One small motor closes both fingers of a robot's gripper. This worm sits on the motor's shaft and turns two worm wheels at once, one above and one below it. Two a year, greased, in dusty air.

Datum: the plane through both wheels' axes; distances run back toward the motor, along the worm's axis.

- Wheels: bronze, 30 teeth, module 0.75, cut for a single-start worm of 7.5 mm pitch diameter. Their axes lie 15 mm above and below the worm's.
- One ball bearing, 10 × 19 × 5 mm, sits from 15.5 to 20.5 mm. It must take the thrust of gripping, which pulls the worm away from the motor.
- Motor shaft: 5 mm with a flat, its tip at 20.2 mm. The motor's boss ends at 29.8 mm.
- The worm must come off the motor shaft again.
- Torque 0.25 N m, 0.5 peak. Thrust up to 450 N.
- The grip must hold without power.

Bearing, thread and motor shaft must share one axis, so the worm is a single turned piece. The bearing journal and the thread are cut in one chucking. I choose 42CrMo4 steel to run against the bronze wheels.

A single start on 7.5 mm gives a lead angle of atan(0.75 / 7.5) = 5.7°, shallow enough for friction to hold the grip at rest without power; under shocks that is still to be tested. The thread is 14 mm long. Each wheel can meet it over about 11.6 mm, and between its chamfered ends it has full height over 10.4 mm of that.

Behind the thread come a 5.4 mm neck, the 9.99 mm journal and a 12.8 mm collar. Gripping pulls the collar against the bearing's rear face. The neck sees 450 N / 22.9 mm² = 20 MPa of tension, and the peak torque adds 500 N mm / 30.9 mm³ = 16 MPa of shear. Together that is √(20² + 3 × 16²) = 34 MPa, which is little for this steel.

A 5 mm socket, reamed 10 mm deep from the rear, takes the motor's shaft. An M3 set screw through the collar, 25 mm behind the datum, bears on its flat, so the worm can be taken off. The rear end stops at 29 mm, just clear of the motor's boss.

CAD program (build123d, mm):

```python
"""Gripper worm. z points forward from the middle of its thread. Gripping pulls its collar against the bearing."""

import math
from build123d import *

ROLL_BEARING = (10, 19, 5)
SERVO = (33.5, 58.5, 44)
NECK_L = 35
TONGUE = (14.75, 24, 36)
NECK_X = (-SERVO[0] / 2 - NECK_L, -SERVO[0] / 2)
GRIP_SOCKET = (5, 10)
GRIP_MODULE = 0.75
GRIP_WORM_D = 7.5
GRIP_WORM_L = 14
GRIP_COLLAR, GRIP_SET_Z, GRIP_BEARING_X = (12.8, -29), -25, NECK_X[0] - TONGUE[0] + 2  # the collar's end and its set screw, from the thread's middle
FINGER_X = -80
X = Vector(1, 0, 0)
Z = Vector(0, 0, 1)
BASE = (Align.CENTER, Align.CENTER, Align.MIN)
CUT = Mode.SUBTRACT


def rod(d, length, points, along=Z, mode=Mode.ADD):
    with Locations(*[Plane(p, z_dir=along).location for p in points]):
        Cylinder(d / 2, length, align=BASE, mode=mode)


def drill(d, depth, points, along=-Z):
    rod(d, depth, points, along, CUT)


def drill_blind(d, depth, points, along=-Z):
    """A hole that ends in the drill's point."""
    drill(d, depth, points, along)
    with Locations(*[Plane(Vector(p) + along * depth, z_dir=along).location for p in points]):
        Cone(d / 2, 0, 0.3 * d, align=BASE, mode=CUT)


def ream(d, depth, points, along=-Z):
    """A blind H7 hole, drilled a little deeper."""
    drill_blind(d - 0.2, depth + 1, points, along)
    drill(d, depth, points, along)


def section(outside, inside=(), edge=0.5):
    """Half the section of a turned piece from its steps (diameter, from, to), with chamfered edges."""
    inside = inside or [(0, outside[0][1], outside[-1][2])]
    points = [Vector(d / 2, z) for d, *ends in outside for z in ends] + [Vector(d / 2, z) for d, *ends in inside for z in ends][::-1]
    broken = []
    for before, point, after in zip(points[-1:] + points, points, points[1:] + points[:1]):
        a, b = point - before, after - point
        if edge and point.X > 0 and a.cross(b).Z > 0 and min(a.length, b.length) > 2.2 * edge:
            broken += [point - a.normalized() * edge, point + b.normalized() * edge]
        else:
            broken.append(point)
    with BuildSketch(Plane.XZ) as sketch:
        Polygon(*broken, align=None)
    return sketch.sketch


def worm_thread(module, d):
    """Root, tip and lead of a single-start worm, and its groove's width at the root."""
    return d - 2.5 * module, d + 2 * module, math.pi * module, module * (math.pi / 2 - 2.5 * math.tan(math.radians(20)))


def with_thread_blank(shaft, module, d, length, neck):
    """A worm's section: the thread's ends are chamfered down to the necks, so that it runs out without a feather."""
    tip = worm_thread(module, d)[1]
    end, crest = length / 2, (length - tip + neck) / 2
    with BuildSketch(Plane.XZ) as sketch:
        add(Plane.XZ.to_local_coords(shaft))
        Polygon((0, -end), (neck / 2, -end), (tip / 2, -crest), (tip / 2, crest), (neck / 2, end), (0, end), align=None)
    return sketch.sketch


def worm_turn(module, d):
    """One turn of a worm's groove."""
    root, tip, lead, gap = worm_thread(module, d)
    flare = (tip + module - root) / 2 * math.tan(math.radians(20))
    with BuildPart() as groove:
        with BuildLine():
            Helix(lead, lead, d / 2)
        with BuildSketch(Plane.XZ):
            Polygon((root / 2, -gap / 2), ((tip + module) / 2, -gap / 2 - flare), ((tip + module) / 2, gap / 2 + flare), (root / 2, gap / 2), align=None)
        sweep(is_frenet=True)
    return groove.part


def gripper_worm_blank():
    (collar, end), seat, neck = GRIP_COLLAR, FINGER_X - GRIP_BEARING_X, 5.4
    shaft = section([(collar, end, seat - ROLL_BEARING[2]), (ROLL_BEARING[0] - 0.01, seat - ROLL_BEARING[2], seat + 2), (neck, seat + 2, 0)])
    return with_thread_blank(shaft, GRIP_MODULE, GRIP_WORM_D, GRIP_WORM_L, neck)


groove = worm_turn(GRIP_MODULE, GRIP_WORM_D)
with BuildPart() as worm:
    revolve(gripper_worm_blank())
    for turn in range(-4, 4):
        add(Pos(0, 0, turn * math.pi * GRIP_MODULE) * groove, mode=CUT)
    ream(*GRIP_SOCKET, [(0, 0, GRIP_COLLAR[1])], Z)
    drill(3, GRIP_COLLAR[0] / 2, [(GRIP_COLLAR[0] / 2, 0, GRIP_SET_Z)], -X)

result = worm.part
```
